We need the guard at the inlet of a ducted thruster, which must stop a 12 mm ball.

- Datum: the plane of the duct's three radial screws, z out of the inlet.
- Motor cup on the axis: 29.2 mm across at z 2, 30 mm at z 12.4.
- Three arms at 60, 180 and 300° run from cup to duct, 4.7 mm wide with a round front edge. The centre of that round lies at z 14.5 at radius 12 mm, z 4.5 at 26.3 mm, and z 0 from 28 mm outward. A 1.5 mm fillet runs round each arm's root on the cup.
- Duct mouth: radius 31.9 mm at z −2, 34.2 mm at z 2.3, 36.7 mm at z 4.5.
- The propeller's blades end at z −9.7; its hub, 29.6 mm across, ends at z 1.3.
- It goes on from the outlet side before the duct does, and the duct then closes over it.
- Flow up to about 4 m/s either way, in sea water.
- 4,000 a year, no side actions in the mould.

The arms slope forward from the cup to the duct, so the guard is a cone that follows them. Three grooved ribs lie over the arms with 0.1 mm of play a side, and slots near the rim let the arms' ends through to the duct. Arms behind it and duct in front shut it in, so it needs no screws or hooks.

Between neighbouring arms stand four vanes, 22° apart and about 1.5 mm thick. A ball of about 9 mm is the largest that passes. The middle opening is 30.2 mm, which clears the cup.

PC is moulded in a plain two-plate tool. Each vane is thickest along a straight ridge and thins toward both faces; the mould parts along these ridges. The back half also forms the arms' grooves, which widen by 0.6° a side so that they release. The rim follows the duct's mouth with 0.1 mm of play.

CAD program (CadQuery, mm):

```python
"""Inlet guard."""

import math
import cadquery as cq

ARM_COUNT, ARM_START = 3, 60  # arms and radial screws
FIT_DRAFT = math.tan(math.radians(0.6))
PLAY = 0.1  # a side, between mouldings that nest
SCREW_AT = 33  # plane of the three radial screws, the guard's z 0; like the duct's stations, measured from the duct's outlet face
DUCT_LENGTH = 37.5
DUCT_R = 37.8
THROAT_R, THROAT_AT = 30.8, 23.5
BELL_MOUTH = [(THROAT_R, THROAT_AT), (31.9, 31), (34.2, 35.3), (36.7, DUCT_LENGTH)]
INLET_BORE_R = 15.1
INLET_FRONT = [(INLET_BORE_R, 8.1), (18, 6.5), (27.3, -0.6), (29.2, -1.7), (37, -2.3)]
INLET_BACK = [(36.5, 4.8), (33.5, 5.7), (18, 10), (16.3, 10.6), (INLET_BORE_R + 0.1, 11.3)]
INLET_RIM_INSIDE = [(30.8, -1.2), (31.4, 1.3), (33.2, 3.9), (35.5, 5.1)]
INLET_RIDGE = [(16.7, INLET_FRONT[0][1]), INLET_RIM_INSIDE[0]]  # the thickest line of each vane
INLET_VANE_ANGLES = (27, 49, 71, 93)  # from an arm
INLET_VANE = (0.75, 0.8, 0.35, 0.3)  # half thickness at root and rim, relief toward front and back
INLET_CHANNEL = (3.5, 3.9, 0.35, 0.2)  # the same for the wide rib that covers an arm
INLET_WINDOW_FROM, INLET_SLOT_FROM = 19, 26.1
CUP_R = 15
ARM_HALF = 2.35
ARM_ROWS = [(12, 14.5), (26.3, 4.5)]  # radius, z of the widest line


def polar(radius, angle, aside=0):
    turn = math.radians(angle)
    return cq.Vector(
        radius * math.cos(turn) - aside * math.sin(turn),
        radius * math.sin(turn) + aside * math.cos(turn),
        0,
    )


def shifted(points, dr=0.0, dz=0.0):
    return [(r + dr, z + dz) for r, z in points]


def turned(*points):
    """A solid of revolution about Z through (radius, z) corners."""
    return cq.Workplane("XZ").polyline(points).close().revolve()


def at_arms(shape, radius=0):
    """A copy of the shape for each arm."""
    return (
        cq.Workplane("XY")
        .polarArray(radius, ARM_START, 360, ARM_COUNT)
        .eachpoint(lambda loc: shape.moved(loc))
    )


def mouth_room():
    """The room that the duct's bell mouth leaves for the inlet guard and the arms, on their datum."""
    mouth = shifted(BELL_MOUTH, -PLAY, -SCREW_AT)
    return (
        cq.Workplane("XZ")
        .spline(mouth, tangents=[(0.05, 1), (1, 0.65)])
        .lineTo(mouth[-1][0], 40)
        .lineTo(0, 40)
        .lineTo(0, mouth[0][1])
        .close()
        .revolve()
        .rotate((0, 0, 0), (0, 0, 1), 10)
    )


def ridge_z(radius):
    (r0, z0), (r1, z1) = INLET_RIDGE
    return z0 + (z1 - z0) * (radius - r0) / (r1 - r0)


def inlet_window(angle_a, rib_a, angle_b, rib_b):
    """The opening between two ribs of the inlet guard: round at the hub, and narrowest along their ridges."""
    middle, half_angle = (angle_a + angle_b) / 2, math.radians(angle_b - angle_a) / 2
    root, rim = INLET_WINDOW_FROM, DUCT_R
    sections = []
    for lift, relief, nose in ((-2.8, 2, 3), (0, None, 2.6), (12, 3, 3.8)):
        def point(angle, rib, side, radius):
            half = rib[0] + (rib[1] - rib[0]) * (radius - root) / (THROAT_R - root) - (rib[relief] if relief else 0)
            flat = polar(radius, angle, side * half)
            return flat + cq.Vector(0, 0, lift + ridge_z(flat.dot(polar(1, middle)) / math.cos(half_angle)))

        a0, a1 = point(angle_a, rib_a, 1, root), point(angle_a, rib_a, 1, rim)
        b0, b1 = point(angle_b, rib_b, -1, root), point(angle_b, rib_b, -1, rim)
        pull = 1.2 * nose
        sections.append(cq.Wire.assembleEdges([
            cq.Edge.makeLine(a1, a0),
            cq.Edge.makeBezier([a0, a0 + (a0 - a1).normalized() * pull, b0 + (b0 - b1).normalized() * pull, b0]),
            cq.Edge.makeLine(b0, b1),
            cq.Edge.makeLine(b1, a1),
        ]))
    return cq.Solid.makeLoft(sections, True)


def arm_channel():
    """The groove in the inlet guard that an arm lies in, and the slot that its end passes."""
    half, back = ARM_HALF + PLAY, 16
    sections = []
    for radius, z in ARM_ROWS:
        sections.append(
            cq.Workplane("YZ", origin=(radius - PLAY, 0, 0))
            .moveTo(-half, z - PLAY)
            .threePointArc((0, z - PLAY - half), (half, z - PLAY))
            .lineTo(half + back * FIT_DRAFT, z + back)
            .lineTo(-half - back * FIT_DRAFT, z + back)
            .close()
            .val()
        )
    slot = (
        cq.Workplane("YZ", origin=(INLET_SLOT_FROM, 0, 0))
        .polyline([(-half - 0.02, -3), (half + 0.02, -3), (half + 0.22, back), (-half - 0.22, back)])
        .close()
        .extrude(DUCT_R - INLET_SLOT_FROM)
    )
    return cq.Workplane(obj=cq.Solid.makeLoft(sections, True)).union(slot)


def inlet_guard_blank():
    """The inlet guard before the channels for the arms are cut."""
    ribs = [(0, INLET_CHANNEL), *[(angle, INLET_VANE) for angle in INLET_VANE_ANGLES], (360 / ARM_COUNT, INLET_CHANNEL)]
    guard = turned(*INLET_FRONT, (INLET_FRONT[-1][0], INLET_BACK[0][1] - 0.15), *INLET_BACK[1:])
    for first, second in zip(ribs, ribs[1:]):
        guard = guard.cut(at_arms(inlet_window(*first, *second)))
    rim = (
        cq.Workplane("XZ")
        .spline(INLET_RIM_INSIDE, tangents=[(0.03, 1), (1, 0.2)])
        .lineTo(BELL_MOUTH[-1][0], INLET_BACK[0][1])
        .lineTo(DUCT_R, INLET_BACK[0][1])
        .lineTo(DUCT_R, -2)
        .lineTo(INLET_RIM_INSIDE[0][0] + 0.03, -2)
        .close()
        .revolve()
    )
    return guard.union(rim).intersect(mouth_room())


def make_inlet_guard():
    waist = INLET_FRONT[0][1]
    # room for the fillet at each arm's root
    root_room = turned(
        (0, waist - 1), (4.9, waist - 1), (4.85, waist), (5.9, waist + 4), (0, waist + 4)
    ).rotate((0, 0, 0), (0, 0, 1), 180)
    return (
        inlet_guard_blank()
        .cut(at_arms(arm_channel().val()))
        .cut(at_arms(root_room.val(), CUP_R - 3.5))
    )


result = make_inlet_guard()
```
